A battery of 1.96 kg hangs on the side of a drone's hub and is guided in from above by this part, which is fixed to the battery's flat back. The hub has an upright 60° dovetail groove, open at the top: 20 mm wide at its floor, narrowing outward, with a round lower end centred on the datum. The battery's back stands 4.2 mm from the groove's floor.

Two M3 screws come through the back from inside the battery, 12 and 36 mm above the datum. The battery's weight acts 38.5 mm out from its back, and a hard landing makes it 58 N. Crews slide it in and out by hand several times a day, with dust about, and an electrical plug above must line up by itself. We use 300 a year.

The groove does the locating, so the tongue copies it with a little air: 0.12 mm across at each flank, and 0.2 mm off the floor so that it can't bind between floor and flanks. The flanks keep it from pulling out; the hanging battery tips its lower end in until that rests on the floor. It is 19.5 mm wide at the inner face, 4 mm thick and narrows toward the battery.

The lower end is round, like the groove's. It centres the battery as it comes down, carries the weight, and is undercut as well, so the seated end cannot pull out. With 38 mm between the centres of its round ends, the tongue keeps the battery upright and the plug in line.

A landing's 58 N x 38.5 mm is 2.2 N m. Across the 24 mm between the screws that is about 93 N, so two M3 threads through the 4 mm are ample. 7075 holds those short threads, and black anodising resists the daily sliding in dust. The flanks are milled with a pointed cutter from the narrow side.

CAD program (CadQuery, mm):

```python
"""Pack tongue. Its wide face is z = 0, and z points to the battery; x points up from the datum, the centre of the groove's round lower end."""

import math
import cadquery as cq

PACK_BACK = 123
DOCK_R = 109
DOCK_FLOOR = 9.8
DOVETAIL_W, DOVETAIL_SLOPE, DOVETAIL_PLAY = 20, math.tan(math.radians(30)), 0.12
TONGUE_T = 4
TONGUE_L = 38
TONGUE_SCREWS = (12, 36)
TONGUE_X = PACK_BACK - TONGUE_T - DOCK_R


def dovetail(plane, width, length, depth):
    """A round-ended body, width across on the plane and narrowing along its normal; its first end is centred on the origin."""
    return (
        cq.Workplane(plane)
        .center(length / 2, 0)
        .slot2D(length + width, width)
        .extrude(depth, taper=math.degrees(math.atan(DOVETAIL_SLOPE)))
    )


TONGUE_W = DOVETAIL_W - 2 * (TONGUE_X - DOCK_FLOOR) * DOVETAIL_SLOPE - 2 * DOVETAIL_PLAY

result = (
    dovetail(cq.Plane((-DOVETAIL_PLAY, 0, 0)), TONGUE_W, TONGUE_L, TONGUE_T)
    .faces(">Z")
    .workplane(origin=(0, 0, 0))
    .pushPoints([(x, 0) for x in TONGUE_SCREWS])
    .hole(3)
)
```
